- Cuts a 500 mm wide path in rough grass and lifts the grass as it does.
- Turns clockwise, seen from above, at up to 3,600 rpm, driven with 13.5 N m at most.
- Datum: shaft axis and the blade's own underside.
- The shaft's end, 25 mm in diameter, reaches down to 1 mm above the underside and centres the blade.
- A 78 mm flange bears on top, with two M8 threads at 29 mm radius. The bolts come from below.
- The surrounding wall has a 258 mm radius. A belt guard hangs 50 mm above the underside.
- It meets sand, stones and roots, and mustn't shake the engine.
- One per mower, 500 a year.

Stones and sand decide the material: 450 HB wear plate, 4 mm thick, which keeps an edge without heat treatment. It is laser-cut to 500 × 50 mm, with an 86 mm disc in the middle that backs the whole flange.

At 3,600 rpm each half pulls outward with about 7 kN and its wing adds 2.9 kN. On 50 × 4 mm that is 50 MPa on average. The wings sit off the bar's middle and bend it as well, but such plate yields only above 1,000 MPa.

Behind each cutting edge a wing is bent up 25 degrees to lift the grass. Its inside radius is 14 mm, 3.5 times the thickness, because hard plate cracks in a tight bend. The wings rise 16 mm, well below the guard.

Blows from stones can start cracks in sharp inner corners, and a piece can fly off. All eight, at the wings' ends and where the disc meets the bar, therefore have a 5 mm radius. Both bends begin 9 mm from the bar, so that the radii end 4 mm short of them; with bends 8 mm closer in, the corners would lie only 1 mm from them. Each wing's outermost corner runs at 247 mm radius, still inside the blade's tips.

The edges run from 130 mm radius to the tips, ground at 30 degrees from above with a 0.5 mm land. The bore is only 0.1 mm over the shaft, and both edges are ground until the blade hangs level on it. It is then painted with the bore plugged, as a coat of 0.06 mm a side would take up all the play.

The part in CadQuery (millimetres):

```python
"""Blade. Turns clockwise, seen from above."""

import math
import cadquery as cq

CLEAR = {3: 3.4, 4: 4.5, 5: 5.5, 6: 6.6, 8: 9, 10: 11, 12: 13}  # clearance holes
SHAFT_D = 25
CUT_D, BLADE_W, BLADE_T, BLADE_EDGE_FROM, BLADE_BEVEL, BLADE_LAND = 500, 50, 4, 130, 30, 0.5
WING_X, WING_L, WING_ANGLE, WING_R = (160, 238), 30, 25, 14  # lifts the grass
BLADE_CORNER, WING_KNEE = 5, 13  # radius of the inner corners; the bend's knee from the bar, so that it starts beyond them
BLADE_BOLT_X, BLADE_PLAY = 29, 0.1  # the crankshaft's end centres the blade
BLADE_FLANGE = (78, 10)


def polar(radius, angle, centre=(0, 0)):
    return centre[0] + radius * math.cos(math.radians(angle)), centre[1] + radius * math.sin(math.radians(angle))


def blade_blank():
    """Cut and bent; its underside lies on z = 0."""
    knee = BLADE_W / 2 + WING_KNEE
    outer = WING_R + BLADE_T
    centre = (knee - outer * math.tan(math.radians(WING_ANGLE / 2)), outer)  # of the bend
    middle, end = WING_ANGLE / 2 - 90, WING_ANGLE - 90
    tip = polar(WING_L, WING_ANGLE, (knee, 0))
    wing = (
        cq.Workplane("YZ").workplane(offset=WING_X[0])
        .moveTo(BLADE_W / 2, 0)
        .lineTo(centre[0], 0)
        .threePointArc(polar(outer, middle, centre), polar(outer, end, centre))
        .lineTo(*tip)
        .lineTo(*polar(BLADE_T, WING_ANGLE + 90, tip))
        .lineTo(*polar(WING_R, end, centre))
        .threePointArc(polar(WING_R, middle, centre), (centre[0], BLADE_T))
        .lineTo(BLADE_W / 2, BLADE_T)
        .close()
        .extrude(WING_X[1] - WING_X[0])
    )
    return (
        cq.Workplane("XY")
        .rect(CUT_D, BLADE_W).extrude(BLADE_T)
        .intersect(cq.Workplane("XY").circle(CUT_D / 2).extrude(BLADE_T))
        .union(cq.Workplane("XY").circle(BLADE_FLANGE[0] / 2 + 4).extrude(BLADE_T))
        .faces(">Z").workplane(origin=(0, 0, 0))
        .hole(SHAFT_D + BLADE_PLAY)
        .pushPoints([(BLADE_BOLT_X, 0), (-BLADE_BOLT_X, 0)])
        .hole(CLEAR[8])
        .union(wing)
        .union(wing.rotate((0, 0, 0), (0, 0, 1), 180))
        .edges("|Z")
        .filter(lambda edge: abs(abs(edge.Center().y) - BLADE_W / 2) < 0.01
                and abs(edge.Center().x) < CUT_D / 2 - BLADE_CORNER)
        .fillet(BLADE_CORNER)  # at the wings' ends and the disc, against cracks
    )


bevel = (
    cq.Workplane("YZ").workplane(offset=BLADE_EDGE_FROM)
    .polyline([
        (-BLADE_W / 2, BLADE_LAND),
        polar(3 * BLADE_T, BLADE_BEVEL, (-BLADE_W / 2, BLADE_LAND)),
        (-BLADE_W / 2, 2 * BLADE_T),
    ])
    .close()
    .extrude(CUT_D / 2 - BLADE_EDGE_FROM)
)
blade = blade_blank().cut(bevel).cut(bevel.rotate((0, 0, 0), (0, 0, 1), 180))

result = blade
```
